We need a bracket in a drone's nose for a tilting camera, its servo and a rangefinder. It should also keep stray light off the back of the sloping front window.

Datum: the midpoint between two fixing points, 47 mm to either side, whose faces look aft. The tilt axis runs across, 40 mm ahead and 30 mm up. The camera's cradle is 54 mm wide, centred. On starboard it turns on a 4 mm pin. On port a standard servo drives it: ears' inner faces 36.5 mm out, case 40.4 x 20 mm centred 10.1 mm behind the axis, screws on 49.5 x 10 mm. The camera tilts from straight ahead to straight down, and swings within 41 mm ahead of the axis.

The rangefinder looks down through a pane 15 to 44 mm aft. Its lens is 23 mm behind its mounting face, and its ears' holes are 46 mm apart.

All screws are 2.9 mm tapping screws, and the fixing points are drilled for them. Two 2.5 mm cables reach the camera from behind. Moving mass 0.13 kg, landing 3 g. 100 a year.

All devices hang on one piece, so their positions depend little on assembly. The loads are a few newtons. I print it in PA12 powder, black against reflections, because a mould for this shape can't pay at 100 a year.

A bar 6 mm thick spans the two fixing points. The rangefinder screws to its back, which puts the lens 29 mm aft, near the middle of its pane. From the bar rises a 2.5 mm back wall with two cheeks. The port cheek is 7 mm thick, so the servo's screws form their own threads in it, and a pocket lets the case through. The starboard cheek is 5 mm thick, stands 0.5 mm off the cradle and has a 4.4 mm hole for the pin.

Cheeks, back wall and a 2 mm roof make a hood over the camera, open to the front and below, which shades the window. A 14 mm hole in the back wall passes both cables.

The model, in CadQuery:

```python
"""Camera mount. Carries camera, servo and rangefinder, and shades the window.
Drawn where it stands in the drone: x to port, y aft, z up. The brief's datum lies at (0, -648, 298)"""

import cadquery as cq

CAMERA_Y = -688
CAMERA_Z = 328
CAMERA_SIZE = (42, 46, 44)
MOUNT_Y, MOUNT_T, MOUNT_SCREW_X, MOUNT_SCREW_Z = -648, 6, 47, 298
SERVO_CASE = (40.4, 20)
SERVO_EARS = (54.5, 2.5)
SERVO_HOLES = (49.5, 10)
SERVO_MID = -10.1
CAMERA_SERVO_X = 39
SIDES = (-1, 1)

CAMERA_SERVO = cq.Plane(origin=(CAMERA_SERVO_X, CAMERA_Y, CAMERA_Z), xDir=(0, -1, 0), normal=(-1, 0, 0))
CRADLE_HALF = CAMERA_SIZE[0] / 2 + 6
RANGEFINDER_Z = 303

ear = CAMERA_SERVO_X - SERVO_EARS[1]
width = ear + CRADLE_HALF + 5.5


def cheek(x, thickness):
    """A side plate from x towards -x, with rounded front corners."""
    return (
        cq.Workplane("YZ", origin=(x, 0, 0))
        .polyline([
            (CAMERA_Y - 22, CAMERA_Z - 18),
            (MOUNT_Y + 1, 291),
            (MOUNT_Y + 1, 392),
            (CAMERA_Y - 55, 385),
            (CAMERA_Y - 55, 370),
        ])
        .close()
        .extrude(-thickness)
        .edges("|X").edges(">>Y[1]").fillet(6)
        .edges("|X").edges("<Y").fillet(4)
    )


foot = cq.Workplane("XY", origin=(0, MOUNT_Y, 291)).box(
    2 * (MOUNT_SCREW_X + 6), MOUNT_T, 21, centered=(True, False, False)
)
back = cq.Workplane("XY", origin=(ear - width, MOUNT_Y, 291)).box(width, 2.5, 101, centered=False)
roof = (
    cq.Workplane("YZ", origin=(ear, 0, 0))
    .polyline([(MOUNT_Y + 1, 390), (MOUNT_Y + 1, 392), (CAMERA_Y - 51, 385.3), (CAMERA_Y - 51, 383.3)])
    .close()
    .extrude(-width)
)
mount = (
    foot.union(back)
    .union(cheek(ear, 7))
    .union(cheek(-CRADLE_HALF - 0.5, 5))
    .union(roof)
)

servo_case = (
    cq.Workplane(CAMERA_SERVO)
    .center(SERVO_MID, 0)
    .rect(SERVO_CASE[0] + 0.5, SERVO_CASE[1] + 0.5)
    .extrude(12)
)
servo_screws = (
    cq.Workplane(CAMERA_SERVO)
    .workplane(offset=SERVO_EARS[1])
    .center(SERVO_MID, 0)
    .rarray(*SERVO_HOLES, 2, 2)
    .circle(2.3 / 2)
    .extrude(7)
)
pivot = (
    cq.Workplane("YZ", origin=(-CRADLE_HALF, CAMERA_Y, CAMERA_Z))
    .circle(4.4 / 2)
    .extrude(-8)
)
mount_screws = (
    cq.Workplane("XZ", origin=(0, MOUNT_Y, MOUNT_SCREW_Z))
    .pushPoints([(s * MOUNT_SCREW_X, 0) for s in SIDES])
    .circle(3.2 / 2)
    .extrude(-MOUNT_T)
)
cable_hole = cq.Workplane("XZ", origin=(0, MOUNT_Y, 345)).circle(14 / 2).extrude(-4)
rangefinder_screws = (
    cq.Workplane("XZ", origin=(0, MOUNT_Y, RANGEFINDER_Z))
    .pushPoints([(s * 23, 0) for s in SIDES])
    .circle(2.3 / 2)
    .extrude(-MOUNT_T)
)

result = (
    mount.cut(servo_case)
    .cut(servo_screws)
    .cut(pivot)
    .cut(mount_screws)
    .cut(cable_hole)
    .cut(rangefinder_screws)
)
```
